A small box on the side of a rover houses its solar charge controller. It needs a lid that comes off for wiring.

- Box: 88 x 48 mm outside, walls 2 mm, corners rounded to 2 mm outside.
- Four 2.9 mm tapping screws at (±39.5, ±19.5) mm from the middle. Their bosses fill the inside corners, up to 36 mm and 16 mm from the middle lines.
- Collars on the bosses hold the lid 1 mm above the walls. A foam strip glued to the lid lies on the walls; it is 1.5 mm thick when free.
- The lid must find its place before the screws go in, since it is fitted outdoors by hand.
- Loads: only the foam and handling.
- Sun, blown sand, showers. One lid.

Nothing loads this lid, so a 2 mm plate is enough. What matters is that it drops into place and stays there while the screws are started.

For that it has four tongues underneath, 1.5 mm thick, one along each wall with 0.2 mm of play. They are 2.5 mm long: 1 mm bridges the gap that the collars set, and 1.5 mm enters the box. They stop 2.2 mm short of the corner bosses, so they are 67.6 mm long on the long sides and 27.6 mm on the short ones.

With the tongues locating it, the screw holes can be an easy 3.3 mm. The outline follows the box, so the foam strip lies fully on the walls.

Plate and tongues in one piece call for printing, at a count of one. I use PA12 and print it top face down.

The part in build123d (millimetres):

```python
"""Cream lid."""

from functools import cache
from build123d import *

M3_CLEAR = 3.3
WALL = 2
BOSS_D = 7
BOX_R = 2
LID_GAP = 1
CREAM_BOX = (88, 48, 25)
CUT = Mode.SUBTRACT
EX, EY, EZ = Vector(1, 0, 0), Vector(0, 1, 0), Vector(0, 0, 1)


def across(axis, level):
    """The plane square to an axis; it keeps the other two coordinates in the order x, y, z."""
    return {"x": Plane((level, 0, 0), EY, EX), "y": Plane((0, level, 0), EX, -EY), "z": Plane((0, 0, level), EX, EZ)}[axis]


def both(size):
    return -size, size


def corners(length, width, x=0, y=0):
    return [(x + i * length / 2, y + k * width / 2) for i, k in ((-1, -1), (1, 1), (-1, 1), (1, -1))]


def block(xs, ys, zs, mode=Mode.ADD):
    with Locations(tuple((a + b) / 2 for a, b in (xs, ys, zs))):
        Box(*(abs(b - a) for a, b in (xs, ys, zs)), mode=mode)


def rods(axis, d, span, spots=((0, 0),), mode=Mode.ADD):
    with Locations(across(axis, sum(span) / 2)), Locations(*spots):
        Cylinder(d / 2, abs(span[1] - span[0]), mode=mode)


def holes(axis, d, span, spots=((0, 0),)):
    rods(axis, d, span, spots, CUT)


def panel(plane, length, width, radius, at=(0, 0)):
    with BuildSketch(plane) as sketch:
        with Locations(at):
            RectangleRounded(length, width, radius)
    return sketch.sketch


def lid_screws(size):
    return corners(size[0] - BOSS_D - WALL, size[1] - BOSS_D - WALL)


def plain_lid(size):
    extrude(panel(Plane.XY, *size[:2], BOX_R), WALL)
    holes("z", M3_CLEAR, (0, WALL), lid_screws(size))
    length, width = (side - 2 * WALL - 0.4 for side in size[:2])
    for way in both(1):  # tongues that locate it
        block(both(length / 2 - BOSS_D - 1), (way * (width / 2 - 1.5), way * width / 2), (-LID_GAP - 1.5, 0))
        block((way * (length / 2 - 1.5), way * length / 2), both(width / 2 - BOSS_D - 1), (-LID_GAP - 1.5, 0))


@cache
def make_cream_lid():
    with BuildPart() as lid:
        plain_lid(CREAM_BOX)
    return lid.part


result = make_cream_lid()
```
